A short belt conveyor, on which a robot picks rows of cartons up to 50 kg inside a fence whose doors stop the belt, needs two side plates 620 apart that carry its drums, slider bed and legs. With the drive drum's axis as datum, the tail roller's axis is 1,710 away and must move 6 out and 20 in on M10 bolts, both are 100 across, the 3 mm belt runs on a bed whose top is 50 above the axis, a flange bearing or gearmotor bolts on with four M10 on a 70 square round a 30 mm shaft, a cover over the belt needs M5 threads at 75 and 210 toward the tail, and the next conveyor begins 70 beyond the tail's axis. The belt pulls with up to 1.2 kN, the drum must go in and out without taking the frame apart, and 48 plates are needed a year.

Everything on this conveyor is placed by its sides, so I put all the positions into one laser-cut plate of 10 mm S235. That is thick enough to tap M10 for the bearing and M5 into the top edge for the cover.

The plate is 157 high. Its top is level with the bed, so cartons can pass over it, and its lower edge is 54 below the returning belt, which covers the belt's edges from the side and gives the legs something to weld to. A hand can still reach the belt from below, so it is the fence that keeps fingers safe; outside a fence the belt mustn't run without guards under its drums.

At the drive, a slot 32 high is open to the plate's end. The drum slides in from that end with its 30 mm shaft, and the bearing's four screws then hold it. At the tail, a slot 11 high lets the roller's bolt travel 26 for tensioning and for slackening the belt. The plate ends 45 past the tail's axis, 25 short of the next conveyor.

The holes are symmetrical about the drum, so the same plate serves the gearmotor's side and the bearing's side.

The part in OpenSCAD (millimetres):

```openscad
// Pick side. x runs along the line and y up, from the cell's origin: the drive drum's axis is at x = -715, y = 1207, and the tail lies toward -x.
// The infeed is the next conveyor, whose sides the same code can draw.

$fn = 96;
eps = 0.1;

CLEAR_10 = 11;
PITCH_5 = 0.8;
BELT_Z = 1260;
BELT_T = 3;
DRUM_D = 100;
DRUM_Z = BELT_Z - BELT_T - DRUM_D / 2;
SIDE_T = 10;
SIDE_Z = [1100, 1257];
DRIVE_HOLES = 70;  // UCF205
TAKE_UP = 6;       // how far a tail roller goes out
SLACKEN = 20;      // and in
END_COVER_SCREW_X = [-925, -790];
TAIL = -2425;
HEAD = -715;
ENDS = [45, 50];
DRIVE = [-715, DRUM_Z];
SHOULDER_D = 30;

low = SIDE_Z[0];
high = SIDE_Z[1];
x0 = TAIL - ENDS[0];
x1 = HEAD + ENDS[1];

// Blind tapped holes; the core hole runs three pitches deeper.
module tap(d, pitch, depth) {
    core = d - pitch;
    deep = depth + 3 * pitch;
    point = core / 2 / tan(59);
    rotate_extrude()
        polygon([
            [0, eps], [d / 2, eps], [d / 2, -depth],
            [core / 2, -depth], [core / 2, -deep], [0, -deep - point]
        ]);
}

module rounded(w, h, r) {
    offset(r = r)
        square([w - 2 * r, h - 2 * r], center = true);
}

module slot(apart, d) {
    hull()
        for (i = [-1, 1])
            translate([i * apart / 2, 0])
                circle(d = d);
}

module outline() {
    hull() {
        translate([x0, low])
            square([100, high - low]);
        translate([x1 - 8, low + 8])
            circle(r = 8);
        translate([x1 - 4, high - 4])
            circle(r = 4);
    }
}

difference() {
    linear_extrude(SIDE_T)
        difference() {
            outline();
            translate([DRIVE[0] + 34, DRIVE[1]])
                rounded(100, SHOULDER_D + 2, SHOULDER_D / 2);
            translate([TAIL + (SLACKEN - TAKE_UP) / 2, DRUM_Z])
                slot(SLACKEN + TAKE_UP, CLEAR_10);
            for (i = [-1, 1], j = [-1, 1])
                translate(DRIVE + [i, j] * DRIVE_HOLES / 2)
                    circle(d = 10);
        }

    for (at = END_COVER_SCREW_X)
        translate([at, high, SIDE_T / 2])
            rotate([-90, 0, 0])
                tap(5, PITCH_5, 12);
}
```
